Inside the rover's hollow stainless drill crown there is a slider that pushes the finished rock core out. Two a year.

All distances run back from the crown's tip. The bore is 5.6 mm and ends at 12 mm. The plated teeth narrow it to 5.45 at the tip. A sprung wire ring between 1.3 and 1.7 mm narrows it to 5.3 and holds the core with up to 0.3 N.

While drilling, the core grows to 7 mm and pushes the slider back. A 1 mm cross pin then lies at 9.8 mm. It ties the slider to a ring outside, through slots in the crown. To unload, that ring moves the pin forward by 6 mm. The core must then be clear of the wire, and the slider must not catch on it.

It has to slide freely, greaseless and with rock dust about, and must not gall on the crown.

The length follows from the two ends of the stroke. With a full core the front face lies 7 mm from the tip, and after 6 mm of travel it lies 1 mm from it. That puts the core just past the wire, which starts at 1.3.

At that end the wire surrounds the slider itself. So the front 1 mm is a nose of 4.5 mm, which passes the 5.3 mm ring without touching. The body is 5.3 mm across: it goes in past the plated teeth with 0.15 mm to spare and has 0.3 in the bore, room for dust.

The whole piece is 4.6 mm long. At a full core that leaves 0.4 mm to the bore's floor. The 1 mm cross hole lies 2.8 mm behind the front face, in the middle of the thick part, with equal metal before and behind it.

It is turned from free-cutting brass, which slides dry on stainless steel without seizing and drills cleanly across at this size.

The model, in CadQuery:

```python
"""Core ejector. The growing core pushes it back. Its pin lies on the x axis, and +z points to the crown's tip."""

import cadquery as cq

EDGE = 0.2  # broken edges at the front
NOSE_END = 62.7
CUTTER_TIP = 76
CORE_L = 7
EJECTOR_D = 5.3
EJECTOR_L = 4.6
EJECTOR_NOSE = (4.5, 1)
EJECTOR_PIN_D = 1
EJECTOR_RING, EJECTOR_GAP = (7.9, 12, 2), 2.5  # the ring's bore, outside, thickness; with a full core, the gap lies between the drill's housing, which ends at NOSE_END, and the ring

CORE_FLOOR = CUTTER_TIP - CORE_L
EJECTOR_PIN_Z = NOSE_END + EJECTOR_GAP + EJECTOR_RING[2] / 2

(nose, nose_l), face = EJECTOR_NOSE, CORE_FLOOR - EJECTOR_PIN_Z
ejector = (
    cq.Workplane("XY", origin=(0, 0, face - EJECTOR_L))
    .circle(EJECTOR_D / 2)
    .extrude(EJECTOR_L - nose_l)
    .faces("<Z").edges().chamfer(0.3)
    .faces(">Z").edges().chamfer(EDGE)
    .faces(">Z").workplane()
    .circle(nose / 2)
    .extrude(nose_l)
    .faces(">Z").edges().chamfer(EDGE)
)
pin_hole = cq.Workplane("YZ").circle(EJECTOR_PIN_D / 2).extrude(EJECTOR_D, both=True)

result = ejector.cut(pin_hole)
```
